In the latch of a lens clamp, a turning steel bolt enters this part and pulls it sideways onto the bolt's axis. The bolt, at 50 HRC, has a pilot 2.5 mm across, then a cone of 30° a side that grows to 7.9 mm; it must catch while still 2.2 mm off centre, with the pilot's tip 2.3 mm below this part's outer face and held there by a straight wall. The part sits flush in an aluminium tongue 11 mm wide, in a round seat 9 mm across and 2.5 mm deep, and takes 590 N on one side of the cone, greased, outdoors, 20,000 pieces a year.

Aluminium would be cut up by a cone that turns under 590 N, so the tongue gets a hardened ring. Bearing steel 100Cr6 can be made harder than the bolt and is unlike it, which resists galling. It is turned from bar, hardened and phosphated.

The 7 mm bore takes the 2.5 mm pilot up to 2.25 mm off centre. A countersink of the cone's own angle, 1 mm deep, is the working seat. Below it 1.5 mm of bore stays straight, and the pilot lies 1.3 mm deep in that, so a sideways pull cannot ride it out.

The outside is 8.92 mm, 0.08 mm under the seat, which leaves room for retaining compound and needs no grinding. The wall is just under 1 mm, thinning to 0.4 mm at the countersink's mouth, but the load presses the ring against its seat, which backs it.

The model, in CadQuery:

```python
"""Eye."""

from math import radians, tan
import cadquery as cq

EYE_D = 9
EYE_BORE = 7
EYE_T = 2.5
EYE_SEAT = 1
GLUE_GAP = 0.08
CONE_ANGLE = 30
CONE = tan(radians(CONE_ANGLE))

# A hardened ring: its straight bore catches the pilot, and its countersink is the cone's seat
eye = (
    cq.Workplane("XY")
    .circle((EYE_D - GLUE_GAP) / 2)
    .extrude(-EYE_T)
    .faces(">Z")
    .workplane()
    .cskHole(EYE_BORE, EYE_BORE + 2 * EYE_SEAT * CONE, 2 * CONE_ANGLE)
)

result = eye
```
